A hole in the flat side of an aluminium plate lets a fitter reach a coupling screw with a hex key, and the rest of the time it has to be shut against metal dust and water jets to IP65. The hole is 8 mm in diameter, opens at 15° to 8.6 mm over its first 1.2 mm, and runs about 23 mm deep before it meets the coupling, which turns at 3000 rpm. The closure carries no load, must come out and go back many times with no more than a small screwdriver, and is needed 400 times a year.

A thread would need its own tool and a seal as well. One O-ring can do both jobs: it seals the hole and holds the plug by friction.

The body is 7.9 mm across, an easy fit in the hole, and 5 mm long, far short of the coupling. A groove 1.5 mm wide, with its floor at 6.4 mm, takes a 6.3 x 1 ring. The gap to the hole is 0.8 mm, so the cord is squeezed by a fifth. The groove starts 2 mm below the head, so the ring seals in the straight part of the hole, past the lead-in.

The head, 9.5 x 1 mm, stops the plug at the surface. A 0.2 mm chamfer under its edge lets a blade in. Brass turns quickly in one chucking and needs no paint.

The model, in OpenSCAD:

```openscad
// Access plug.

$fn = 96;

eps = 0.1;

LEAD = 0.5;
ACCESS_D = 8;
PLUG_HEAD_D = 9.5;
PLUG_HEAD_T = 1;
PLUG_D = ACCESS_D - 0.1;  // an O-ring holds it, so that a blade under its head lifts it out
PLUG_L = 5;
PLUG_CORD = 1;
PLUG_RING = [ACCESS_D - 1.6 * PLUG_CORD, -3.5, 1.5];  // diameter, start, width
HEAD_CHAMFER_LOW = 0.2;
HEAD_CHAMFER_TOP = 0.4;

// The half section of the plug, without its groove.
module section() {
    r = PLUG_D / 2;
    head_r = PLUG_HEAD_D / 2;
    polygon([
        [0, -PLUG_L],
        [r - LEAD, -PLUG_L],
        [r, -PLUG_L + LEAD],
        [r, 0],
        [head_r - HEAD_CHAMFER_LOW, 0],
        [head_r, HEAD_CHAMFER_LOW],
        [head_r, PLUG_HEAD_T - HEAD_CHAMFER_TOP],
        [head_r - HEAD_CHAMFER_TOP, PLUG_HEAD_T],
        [0, PLUG_HEAD_T]
    ]);
}

// The half section of a groove (diameter, start, width) in a round face of that diameter.
module groove(size, surface) {
    translate([size[0] / 2, size[1]])
        square([(surface - size[0]) / 2 + eps, size[2]]);
}

rotate_extrude()
    difference() {
        section();
        groove(PLUG_RING, PLUG_D);
    }
```
